A rotating sleeve in a robot's undriven track wheel needs something to fill the space between its inner bearing and its retaining ring.

Take the bearing's inner-ring face as zero. The ring's face is 38.8 mm across outside; beyond that is the bearing's seal, which must not be touched. The retaining ring's near face is 13 mm away, in a groove. The sleeve between them is 34.8 mm in diameter.

The part turns with the sleeve. If the robot lies on its side, its laden weight of 255 N, jolted to 3 g, may pull along the sleeve and pass through this part. It sits inside the hull, in the dry. Forty a year are needed, and it must slide on by hand.

This is a plain ring in compression, so I turn it from 6061 bar and leave it uncoated.

The length is 13 mm, to fill the space. The bore is 34.9 mm, 0.1 mm over the sleeve, so it goes on by hand and still sits centred. The outside is 38.5 mm. That uses nearly the whole face of the bearing's inner ring but stays off the seal.

The wall is then 1.8 mm, with an area of 208 mm2. At 3 g, 765 N gives 3.7 MPa, so steel would only add mass. Edges are broken by 0.3 mm, to keep burrs away from the bearing face.

The part in CadQuery (millimetres):

```python
"""Sleeve collar."""

import cadquery as cq

EDGE = 0.3  # broken edge
FRAME_IN = 101  # the bearing's face, along the axle from the robot's middle
SEAL_LAND = 38  # the collar's outside is 0.5 over this
SLEEVE_RELIEF = 34.8  # a bearing slides freely up to its own seat
GEAR_AT = 88  # the collar's end at the retaining ring, measured likewise
COLLAR_OUT = SEAL_LAND + 0.5
COLLAR_IN = SLEEVE_RELIEF + 0.1

collar = (
    cq.Workplane("XY")
    .circle(COLLAR_OUT / 2)
    .circle(COLLAR_IN / 2)
    .extrude(FRAME_IN - GEAR_AT)
    .faces("|Z")
    .edges()
    .chamfer(EDGE)
)

result = collar
```
